A push rod leaves the bottom of an air cylinder through a threaded aluminium spigot. It needs a guide there that won't wear it. Zero is the top of the lip at the spigot's lower end.

- The spigot's bore is 8 mm. The lip leaves a 6.5 mm hole.
- The rod is hard anodised aluminium, 5.8 mm across, and moves 0.55 mm up and down, ten million times.
- Above, the rod steps out to 7.9 mm. This step comes down to 4.1 mm.
- The guide goes in from above and must stay in place without maintenance.
- No air pressure, and only slight side load.
- 120 °C in use, 200 °C in a bake. The rod must never bind. 5,000 a year.

Slight load, short strokes and 200 °C point to PTFE, which slides on the anodised rod without relying on grease. It is a plain sleeve, turned from rod.

It is 8.08 mm outside for the 8 mm bore. That 0.08 mm of press holds it during assembly, and 0.5 mm chamfers at both ends lead it in either way up. The press may not outlast a bake: at 200 °C the PTFE outgrows the bore by about 0.18 mm, takes a set, and can cool to 7.8 mm, loose in the spigot. It still can't get out: the lip is below, and the rod's step is above.

At 3.5 mm long it stays 0.6 mm short of the step when the rod is fully down, so it never becomes the rod's stop.

The bore is cut at 6 mm, not to the rod's size. Pressing the sleeve in closes it to about 5.9 mm, and PTFE grows much more than aluminium when hot. The remaining gap keeps the 5.8 mm rod free in the heat. Once the sleeve has set, its bore can cool to about 5.7 mm and grip the rod. It is then about 7.9 mm outside and slides with the rod in the 8 mm bore, so the rod still doesn't bind.

CAD program (FreeCAD, mm):

```python
"""Bushing."""

import FreeCAD as App
import Part
from FreeCAD import Vector

STEM_BORE = 8
BUSH_BORE, BUSH_L, BUSH_LEAD, BUSH_PRESS = 6, 3.5, 0.5, 0.08

bushing = Part.makeCylinder((STEM_BORE + BUSH_PRESS) / 2, BUSH_L)
rims = [e for e in bushing.Edges if isinstance(e.Curve, Part.Circle)]
bushing = bushing.makeChamfer(BUSH_LEAD, rims)
bushing = bushing.cut(Part.makeCylinder(BUSH_BORE / 2, BUSH_L + 2, Vector(0, 0, -1)))

result = bushing
Part.show(result)
```
